A satellite's square shell, 100 mm outside, comes in two pieces. Yours forms the −y (port) and +x sides. Datum: shell axis, z from the plane the satellite's feet stand on, 6.5 mm below its floor plate.

The other piece covers the port face from x −50 to −40.5, and tucks 1.5 mm behind your edge on the rear face, which ends at x 40.5. Rivets: 2 mm, at x −44 (front) and 44 (rear), z 19.25, 56.75 and 94.25.

Feet bear on the corners at z 8 and 105.5, but at z 1.2 at front right. One corner may take 297 N. The corners slide in a launch pod.

A lid rests at z 105.5 on the +x side, with M3 screws at (42.85, ±27) into a bar whose top is at z 104.

Floor screws, M3 with small 5.2 mm countersunk heads, flush: port x/z −29/17.5, −7/42.5, 15/26.5; +x side central, z 15.5. Clear a USB socket (−18.5, 12 wide, up to z 25.1), the plug of a power jack (−3/20.6, 11 mm hole), a 7 mm pin head (10.5/17.5), switch screws up to z 16.1 at x 23 to 37, and 17.5 mm wide plugs centred at x 27.5 (z 45 to 60) and, on the +x side, y 22.5 (z 37 to 53).

Two a year.

One corner under 297 N needs little metal: an 8.5 mm angle of 1.5 mm sheet has 21.8 mm², so 13.6 MPa. Laser-cut, bent 5052-H32 is enough, with the sliding corners hard anodised.

The port edge is joggled inward by one sheet thickness, so that the other piece's edge lies flush over it. At the rear the sheet turns the corner and ends at x 40.5, with countersinks for flush rivets. The front right corner runs on down to its lower foot.

On the +x side the top is bent inward as a ledge, 66 mm long, between two reliefs. It fills the 1.5 mm between lid and bar, so the lid's screws clamp it.

The USB and switch openings run out at the lower edge, because the shell comes down over parts already in place. The plug slots are 21 mm wide. Elsewhere, windows leave 5 mm spokes round a hub at z 60, to save mass. There is also a 36 x 6 mm slot in the port side.

The part in FreeCAD (millimetres):

```python
"""Port wall."""

import math
import FreeCAD as App
import Part
from FreeCAD import Vector

HALF, HEIGHT, RAIL = 50, 113.5, 8.5  # CubeSat Design Specification, 1U
SHEET = 1.5
BEND_R = 1.5
FOOT_RISE = 6.5  # of a foot above its end plate
BASE_Z, COVER_TOP = FOOT_RISE, HEIGHT - FOOT_RISE
WALL_Z, WALL_TOP = BASE_Z + SHEET, COVER_TOP - SHEET
INNER, RAIL_EDGE, CORNER_R = HALF - SHEET, HALF - RAIL, BEND_R + SHEET
RELIEF = 1.5  # width of a bend relief
SEAM_EDGE, JOGGLE_ANGLE = 40.5, 14  # a second seam at the far corner, as no brake closes a tube
LAP_ROOT, LAP_Z = 33, (13, 102.5)
RIVET_U = 44
RIVET_PITCH = 37.5
RIVET_HEAD = 4
RIVET_HOLE = 2.05
RIVET_ZS = [HEIGHT / 2 + k * RIVET_PITCH for k in (-1, 0, 1)]
SPOKE, WINDOW_R, HUB_D, HUB_Z = 5, 3, 12, 60
WALL_WINDOWS, SEAM_WINDOWS, WINDOW_Z = 38, 30, (23, 97)
SCREW_HOLE = 3.2
SINK_D = 5.2
M3_CLEAR = 3.4
SIDE_SCREW_Z = 15.5
PORT_SCREWS = [(-29, 17.5), (-7, 42.5), (15, 26.5)]
PORT_FLANGE = [(-33, 23), (-28, 29), (-19, 29), (-19, 41), (-12.5, 47.5), (-1.5, 47.5), (5, 41), (5, 32), (14.5, 32), (19.5, 27)]
RADIO_SLOT = (-8, 32.5, 36, 6)  # u, z, length, width
POST_X = 42.85  # PC/104; the cover's screws stand in line with the stack's posts
LEDGE_HALF, LEDGE_EDGE, COVER_SCREW = 33, 38.5, (POST_X, 27)
BOARD = 1.6
PORT_LEAD, SIDE_LEAD = (27.5, 46.5), (22.5, 39)
PANEL_LIFT = 4.5  # a panel is offered up this far above its seat
LEAD_SLOT = (21, 3, 11.5 + PANEL_LIFT)  # in the wall: width, and reach below and above the joints
USB_X = -18.5
USB_H = 11
USB_NOTCH = 12.6
JACK_X = -3
JACK_RISE = 6.5
JACK_HOLES = (13, 11, 8)  # in panel, wall and flange
PIN_X, PIN_Z, PIN_HOLES = 10.5, 17.5, (12.5, 10, 7.1)
SWITCH_TAB_TOP = 17.5
SOLE_T = 1.2
STANDOFF_L = 6
COMPUTER_Z = BASE_Z + STANDOFF_L
DECK = COMPUTER_Z + BOARD
JACK_Z = DECK + JACK_RISE

X, Y, Z = Vector(1, 0, 0), Vector(0, 1, 0), Vector(0, 0, 1)


def side(k):
    """The outside of side k as a placement: u to the right, z up."""
    upright = App.Placement(Vector(0, -HALF, 0), App.Rotation(X, 90))
    return App.Placement(Vector(0, 0, 0), App.Rotation(Z, 90 * k)) * upright


def outline(corners):
    """A polygon through (u, v) or (u, v, radius)."""
    points = [Vector(c[0], c[1], 0) for c in corners]
    count = len(points)
    runs = []
    for i, corner in enumerate(corners):
        p = points[i]
        if len(corner) == 2:
            runs.append((p,))
            continue
        r = corner[2]
        a = (points[i - 1] - p).normalize()
        b = (points[(i + 1) % count] - p).normalize()
        half_angle = a.getAngle(b) / 2
        reach = r / math.tan(half_angle)
        middle = p + (a + b).normalize() * (r / math.sin(half_angle) - r)
        runs.append((p + a * reach, middle, p + b * reach))
    edges = []
    for i, run in enumerate(runs):
        if len(run) == 3:
            edges.append(Part.Arc(*run).toShape())
        edges.append(Part.LineSegment(run[-1], runs[(i + 1) % count][0]).toShape())
    return Part.Face(Part.Wire(edges))


def span(u0, v0, u1, v1, r=0):
    """A rectangle between two corners, rounded by r."""
    corners = [(u0, v0), (u1, v0), (u1, v1), (u0, v1)]
    return outline([c + (r,) for c in corners] if r else corners)


def disc(u, v, r):
    """A round face."""
    return Part.Face(Part.Wire(Part.Circle(Vector(u, v, 0), Z, r).toShape()))


def slot(u, v, length, width):
    """A level slot with round ends, by its overall length."""
    r = width / 2
    a = length / 2 - r
    return Part.Face(Part.Wire([
        Part.LineSegment(Vector(u - a, v - r, 0), Vector(u + a, v - r, 0)).toShape(),
        Part.Arc(Vector(u + a, v - r, 0), Vector(u + a + r, v, 0), Vector(u + a, v + r, 0)).toShape(),
        Part.LineSegment(Vector(u + a, v + r, 0), Vector(u - a, v + r, 0)).toShape(),
        Part.Arc(Vector(u - a, v + r, 0), Vector(u - a - r, v, 0), Vector(u - a, v - r, 0)).toShape(),
    ]))


def spoked(u0, v0, u1, v1, hub=(0, 0), kept=()):
    """The windows that leave a ring and eight spokes; the rectangles in kept stay whole."""
    cores = span(u0 + WINDOW_R, v0 + WINDOW_R, u1 - WINDOW_R, v1 - WINDOW_R)
    reach = SPOKE / 2 + WINDOW_R
    for turn in range(0, 180, 45):
        spoke = span(-2 * HALF, -reach, 2 * HALF, reach)
        spoke.rotate(Vector(0, 0, 0), Z, turn)
        spoke.translate(Vector(hub[0], hub[1], 0))
        cores = cores.cut(spoke)
    for a, b, c, d in kept:
        cores = cores.cut(span(a - WINDOW_R, b - WINDOW_R, c + WINDOW_R, d + WINDOW_R))
    windows = [core.makeOffset2D(WINDOW_R) for core in cores.Faces if core.Area > 5]
    return windows + [disc(hub[0], hub[1], HUB_D / 2)]


def bend(face, level, u0, u1, way, t=SHEET, r=BEND_R):
    """A square bend on side 0 from the level z to the upright face, which goes up (way 1) or down (-1)."""
    centre = Vector(u0, r + t - face, level + way * (r + t))
    tube = Part.makeCylinder(r + t, u1 - u0, centre, X).cut(Part.makeCylinder(r, u1 - u0, centre, X))
    return tube.common(Part.makeBox(u1 - u0, r + t, r + t, Vector(u0, -face, min(level, centre.z))))


def lead_slot(lead, margin=0):
    """Corners of the slot that a panel's socket, plug and lead pass."""
    (u, z), (width, below, above) = lead, LEAD_SLOT
    return u - width / 2 - margin, z - below - margin, u + width / 2 + margin, z + above + margin


def wall_screws(k):
    return PORT_SCREWS if k == 0 else [(0, SIDE_SCREW_Z)]


def wall_openings(k):
    """Windows, lead slot and ports of side k."""
    lead = PORT_LEAD if k == 0 else SIDE_LEAD
    left = -WALL_WINDOWS if k % 2 else -SEAM_WINDOWS
    kept = [lead_slot(lead, 3)]
    if k == 0:
        kept.append((-HALF, 0, PORT_FLANGE[-1][0] + 3, PORT_SCREWS[1][1] + 5.5))
    openings = spoked(left, WINDOW_Z[0], WALL_WINDOWS, WINDOW_Z[1], (0, HUB_Z), kept)
    openings.append(span(*lead_slot(lead), 2))
    if k == 0:
        openings += [
            span(USB_X - USB_NOTCH / 2, 0, USB_X + USB_NOTCH / 2, DECK + USB_H + 0.5, 1),
            span(PORT_FLANGE[-1][0] + 1, -2, RAIL_EDGE, SWITCH_TAB_TOP, 1.5),
            disc(JACK_X, JACK_Z, JACK_HOLES[1] / 2),
            disc(PIN_X, PIN_Z, PIN_HOLES[1] / 2),
            slot(*RADIO_SLOT),
        ]
    return openings


def cut_side(shape, k, faces, depth):
    """Cut faces drawn on side k into the shape."""
    matrix = side(k).toMatrix()
    for face in faces:
        shape = shape.cut(face.extrude(Vector(0, 0, -depth)).transformed(matrix))
    return shape


def countersink(shape, k, places, r, head_r):
    """Cut 90 degree countersunk holes into side k."""
    matrix = side(k).toMatrix()
    for u, v in places:
        hole = Part.makeCylinder(r, SHEET, Vector(u, v, 0), -Z)
        sink = Part.makeCone(head_r, r, head_r - r, Vector(u, v, 0), -Z)
        shape = shape.cut(hole.fuse(sink).transformed(matrix))
    return shape


foot = -SEAM_EDGE + 0.3
top = foot + SHEET / math.tan(math.radians(JOGGLE_ANGLE))
lag, end = SHEET * math.tan(math.radians(JOGGLE_ANGLE / 2)), CORNER_R - HALF
half = outline([(end, -INNER), (foot, -INNER, BEND_R), (top, -HALF, CORNER_R), (HALF, -HALF, CORNER_R), (HALF, HALF, CORNER_R),
                (SEAM_EDGE, HALF), (SEAM_EDGE, INNER), (INNER, INNER, BEND_R), (INNER, -INNER, BEND_R),
                (top + lag, -INNER, BEND_R), (foot + lag, SHEET - INNER, CORNER_R), (end, SHEET - INNER)])
half.translate(Vector(0, 0, SOLE_T))
half = half.extrude(Vector(0, 0, WALL_TOP - SOLE_T))

# at the launch switch the rail runs on down to the switch foot's sole
below = Part.makeBox(3 * HALF, 3 * HALF, WALL_Z, Vector(-1.5 * HALF, -1.5 * HALF, 0))
below = below.cut(Part.makeBox(RAIL + 1, RAIL + 1, WALL_Z, Vector(RAIL_EDGE, -HALF - 1, 0)))
half = half.cut(below)

openings = wall_openings(0)
openings.append(span(-HALF, 0, -LAP_ROOT, LAP_Z[0]))
openings.append(span(-HALF, LAP_Z[1], -LAP_ROOT, HEIGHT))
openings += [disc(-RIVET_U, z, RIVET_HOLE / 2) for z in RIVET_ZS]
half = cut_side(half, 0, openings, 2 * SHEET)

openings = wall_openings(1)
openings.append(span(-LEDGE_HALF, WALL_TOP - CORNER_R, LEDGE_HALF, HEIGHT))
for u in (-LEDGE_HALF - RELIEF, LEDGE_HALF):
    openings.append(span(u, WALL_TOP - CORNER_R - RELIEF, u + RELIEF, HEIGHT, RELIEF / 2 - 0.01))
half = cut_side(half, 1, openings, SHEET)

ledge_bend = bend(HALF, WALL_TOP, -LEDGE_HALF, LEDGE_HALF, -1)
ledge_bend.rotate(Vector(0, 0, 0), Z, 90)
ledge = outline([(HALF - CORNER_R, LEDGE_HALF), (LEDGE_EDGE, LEDGE_HALF, 2), (LEDGE_EDGE, -LEDGE_HALF, 2), (HALF - CORNER_R, -LEDGE_HALF)])
ledge.translate(Vector(0, 0, WALL_TOP - SHEET))
ledge = ledge.extrude(Vector(0, 0, SHEET))
for y in (-COVER_SCREW[1], COVER_SCREW[1]):
    ledge = ledge.cut(Part.makeCylinder(M3_CLEAR / 2, 3 * SHEET, Vector(COVER_SCREW[0], y, WALL_TOP - 2 * SHEET)))
half = half.fuse(ledge_bend).fuse(ledge).removeSplitter()

for k in (0, 1):
    half = countersink(half, k, wall_screws(k), SCREW_HOLE / 2, SINK_D / 2)
half = countersink(half, 2, [(-RIVET_U, z) for z in RIVET_ZS], RIVET_HOLE / 2, RIVET_HEAD / 2)

result = half.removeSplitter()
Part.show(result)
```
